This ring holds the stationary outer ring of a rotary table's main bearing in its housing and carries the table's top seal. Take the housing's top face as z = 0. That face is aluminium, 268 mm across with a 1.5 mm edge chamfer, and can be threaded. The bearing's outer ring is 220 mm outside and stands 3.05 mm above the face. Around it lies an O-ring groove, open at the top, out to diameter 225.4; your ring must close it. Leave the bearing's faces inside diameter 202 free. The seal is 185 x 210 x 13 and runs on a 185 mm rotating ring. A tooling plate sweeps over everything at z = 30. The bearing may push upward with 7,000 N and tilts under 3,500 N of side load. Coolant splashes the top. 300 a year.

The ring has to nip the bearing, centre a seal and cover a groove, all about one axis, so it is turned from thick C45 tube, drilled and blackened. It is 260 mm outside and 20.5 mm thick.

Underneath, a recess of 220.1 mm, 3 mm deep, centres it on the bearing. The bearing stands 3.05 mm high, so the ring meets it 0.05 mm before it lands on the housing. Tightening closes that gap and leaves a definite nip, provided that the recess is turned to 3 ±0.02 mm: at a general tolerance of ±0.1 mm the ring could land on the housing first and leave the bearing loose.

Thirty M6 screws on a 234 mm circle sit just outside the O-ring groove, 24.5 mm apart, which spreads the nip evenly. At about 5 kN each they give 150 kN against 7,000 N. Their heads are sunk below the face.

The seal seat is 210 mm and 13.5 mm deep, so the seal lies 0.5 mm below the rim. A lip 2 mm high and 4.5 mm thick surrounds it. The top ends at 22.5 mm, clear of the tooling plate.

The model, in CadQuery:

```python
"""Clamp ring."""

import math
import cadquery as cq

EDGE, FINE_EDGE = 0.5, 0.3  # edge breaks
CLAMP_PLAY = 0.1  # of the clamp ring's pilot, which closes by 0.04 as the ring lands
METRIC = {4: (0.7, 3.3, 4.5, 8, 7, 3), 5: (0.8, 4.2, 5.5, 9.5, 8.5, 4), 6: (1, 5, 6.6, 11, 10, 5),
          8: (1.25, 6.8, 9, 14, 13, 6), 10: (1.5, 8.5, 11, 17.5, 16, 8)}
MAIN_OD = 220
OUTPUT_SEAL = (185, 210, 13)


def circle_of(diameter, count, start=0):
    """Evenly spaced points on a circle."""
    return [(diameter / 2 * math.cos(a), diameter / 2 * math.sin(a)) for a in (math.radians(start + 360 * k / count) for k in range(count))]


MAIN_SHOULDER_D, RING_PILOT = 202, 3  # bore over the bearing, and depth of the recess that centres the ring on it
CLAMP_D, CLAMP_T, LIP_D, LIP_H, SEAL_SUNK = 260, 20.5, 219, 2, 0.5
CLAMP_SCREWS = circle_of(234, 30)
CLAMP_SUNK = 10.5
SEAL_FLOOR = CLAMP_T + LIP_H - SEAL_SUNK - OUTPUT_SEAL[2]
CLAMP_RING_OUT = [(CLAMP_D, 0, EDGE), (CLAMP_D, CLAMP_T, EDGE), (LIP_D, CLAMP_T, 0), (LIP_D, CLAMP_T + LIP_H, EDGE)]
CLAMP_RING_IN = [(MAIN_OD + CLAMP_PLAY, 0, FINE_EDGE), (MAIN_OD + CLAMP_PLAY, RING_PILOT, 0), (MAIN_SHOULDER_D, RING_PILOT, EDGE),
                 (MAIN_SHOULDER_D, SEAL_FLOOR, EDGE), (OUTPUT_SEAL[1], SEAL_FLOOR, 0), (OUTPUT_SEAL[1], CLAMP_T + LIP_H, EDGE)]


def chamfered(corners):
    """The points (radius, z) of a closed section, each corner cut by its chamfer."""
    points = []
    for before, (d, z, size), after in zip(corners[-1:] + corners[:-1], corners, corners[1:] + corners[:1]):
        corner = cq.Vector(d / 2, z)
        for other in (before, after) if size else ():
            moved = corner + (cq.Vector(other[0] / 2, other[1]) - corner).normalized() * size
            points.append((moved.x, moved.y))
        if not size:
            points.append((d / 2, z))
    return points


ring = (
    cq.Workplane("XZ")
    .polyline(chamfered(CLAMP_RING_OUT + CLAMP_RING_IN[::-1]))
    .close()
    .revolve(360, (0, 0, 0), (0, 1, 0))
    .copyWorkplane(cq.Workplane("XY", origin=(0, 0, CLAMP_T)))
    .pushPoints(CLAMP_SCREWS)
    .cboreHole(METRIC[6][2], METRIC[6][3], CLAMP_SUNK)
)

result = ring
```
